- Holds the stator and front rotor bearing of a geared hip drive, and joins the gear housing to the chassis.
- Datum: motor axis and the case's open end, z = 0.
- Stator: 40 mm across, from z = 10.7 to 18.7. Its windings are 37 mm across and reach z = 22.3. The rotor's air gap is 0.4 mm.
- Front bearing: 10 x 19 x 5 mm, from z = 23.5.
- End shield: a 39.97 mm spigot enters 6 mm. It has M2 threads at 0, 130 and 230°, and M2.5 threads at 80, 180 and 280° for screws from the chassis, all radial at z = 3.
- Chassis: a 44.1 mm bore round the case.
- Gear housing: 44 mm outside, 40 mm bore, butting at z = 23.5. It has radial 2.9 mm holes at 45, 135, 225 and 315°, z = 26.6. A washer lies at z = 29.7.
- Load: 7 N m from gear housing to chassis; 4.5 W of heat.
- 4,000 a year.

An air gap of 0.4 mm leaves little room for error between stator and rotor, so the 40.02 mm stator bore and the 19.02 mm bearing pocket are turned in one chucking. The 0.02 mm leaves room to bond both. Aluminium 6061-T6 conducts the winding's heat outward and cuts well.

The stator stops on a 1 mm shoulder; past it the bore tapers in behind the windings. The outside is 44 mm, which leaves a 2 mm wall. At 7 N m each of the three chassis screws carries 7 / (3 x 0.022) = 106 N, or about 21 MPa on the edge of its hole.

The front wall is also the spigot for the gear housing: 39.97 mm across and 6.2 mm long, deep enough for four radial M2.5 threads. Eight blind pockets, 6 mm across, are drilled into it between those threads and save about 2 g. The shield's three holes are countersunk, so that the screw heads clear the chassis bore.

The part in CadQuery (millimetres):

```python
"""Motor case. Its open end, z = 0 in the brief, lies at z = 31.5 here."""

import math
import cadquery as cq

CASE_D = 44
CASE_BORE = 40
SHIELD_Z = (26.7, 30.5, 31.5, 37.5)  # board seat, web, flange, spigot's end
ROTOR_BEARING = (10, 19, 5)
FRONT_BEARING_Z = 55
STATOR_Z = 42.2
STACK = 8
RING_Z = (61.2, 78.7)
HOUSING_Z = 55
CASE_POCKET = (14.2, (-16, 16), 6, 3.2)  # in the motor case's front wall: radius, angles in each quarter, diameter, depth
CASE_SCREWS, CASE_SCREW_Z = (45, 135, 225, 315), 58.1
SHIELD_SCREWS, CRADLE_SCREWS, SHIELD_SCREW_Z = (0, 130, 230), (80, 180, 280), 34.5
TAP_DRILL = {2: 1.6, 2.5: 2.05, 3: 2.5, 4: 3.3}
CLEAR = {2: 2.4, 2.5: 2.9, 3: 3.4, 4: 4.5}
TAPS = {"main board": (4.5, 6), "chassis": (8, 9.5), "hub": (8, 10), "cap": (5.5, 6.5), "case": (5, 6.5), "cradle": (5.3, 6.8), "shield": (4.2, 5.5), "driver": (3.1, 3.8), "knob": (7, 9)}  # depths of thread and core hole
SUNK_HEAD = {2: 4.48, 2.5: 5.6, 3: 6.72}  # ISO 10642


def sin(degrees):
    return math.sin(math.radians(degrees))


def cos(degrees):
    return math.cos(math.radians(degrees))


def polar(radius, angle):
    return radius * cos(angle), radius * sin(angle)


def radial(angle, radius, z):
    """A plane on a round wall, looking outward."""
    return cq.Plane(origin=(*polar(radius, angle), z), xDir=(0, 0, 1), normal=(cos(angle), sin(angle), 0))


def turned(points):
    """A solid of revolution about z from its half section (radius, z)."""
    return cq.Workplane("XZ").polyline(points).close().revolve(360, (0, 0, 0), (0, 1, 0))


def drilled(d, depth, sink=0.0):
    """What a drill takes out below z = 0, with its point and a countersink."""
    mouth = [(sink / 2, 1), (sink / 2, 0), (d / 2, (d - sink) / 2)] if sink else [(d / 2, 1)]
    return turned([(0, 1), *mouth, (d / 2, -depth), (0, -depth - 0.3 * d)])


def tapped(d, thread, depth):
    """A tapped hole below z = 0: the thread at its major diameter, then the core hole."""
    core = TAP_DRILL[d] / 2
    return turned([(0, 1), (d / 2, 1), (d / 2, -thread), (core, -thread), (core, -depth), (0, -depth - 0.6 * core)])


def cut_at(body, tool, planes):
    """The body less the tool, set on each of the planes."""
    for plane in planes:
        body = body.cut(cq.Workplane(obj=tool.val().moved(cq.Location(plane))))
    return body


POCKET, LIP = ROTOR_BEARING[1] / 2, 7.6
SHIELD_HOLES = [radial(a, CASE_D / 2, SHIELD_SCREW_Z) for a in SHIELD_SCREWS]
THROUGH_HOLES = [radial(a, CASE_D / 2, SHIELD_SCREW_Z) for a in CRADLE_SCREWS]
SPIGOT = CASE_BORE / 2 - 0.015
CASE_POCKETS = [cq.Plane(origin=(*polar(CASE_POCKET[0], 90 * k + a), FRONT_BEARING_Z), xDir=(1, 0, 0), normal=(0, 0, -1)) for k in range(4) for a in CASE_POCKET[1]]
MOTOR_CASE_OUTSIDE = [(CASE_D / 2 - 0.3, SHIELD_Z[2]), (CASE_D / 2, SHIELD_Z[2] + 0.3), (CASE_D / 2, HOUSING_Z), (SPIGOT, HOUSING_Z), (SPIGOT, RING_Z[0] - 0.4), (SPIGOT - 0.4, RING_Z[0])]
MOTOR_CASE_INSIDE = [(CASE_BORE / 2 + 0.4, SHIELD_Z[2]), (CASE_BORE / 2 + 0.01, SHIELD_Z[2] + 0.4), (CASE_BORE / 2 + 0.01, STATOR_Z + STACK), (CASE_BORE / 2 - 1, STATOR_Z + STACK),
                     (CASE_BORE / 2 - 1, FRONT_BEARING_Z - 1.6), (CASE_BORE / 2 - 2.6, FRONT_BEARING_Z), (POCKET + 0.3, FRONT_BEARING_Z), (POCKET + 0.01, FRONT_BEARING_Z + 0.3),
                     (POCKET + 0.01, FRONT_BEARING_Z + ROTOR_BEARING[2]), (LIP, FRONT_BEARING_Z + ROTOR_BEARING[2]), (LIP, RING_Z[0])]

case = turned(MOTOR_CASE_OUTSIDE + MOTOR_CASE_INSIDE[::-1])
case = cut_at(case, tapped(2.5, *TAPS["case"]), [radial(a, SPIGOT, CASE_SCREW_Z) for a in CASE_SCREWS])
case = cut_at(case, drilled(*CASE_POCKET[2:]), CASE_POCKETS)
case = cut_at(case, cq.Workplane().cylinder(6, CLEAR[2.5] / 2), THROUGH_HOLES)
case = cut_at(case, drilled(CLEAR[2], 3, SUNK_HEAD[2] + 0.3), SHIELD_HOLES)

result = case
```
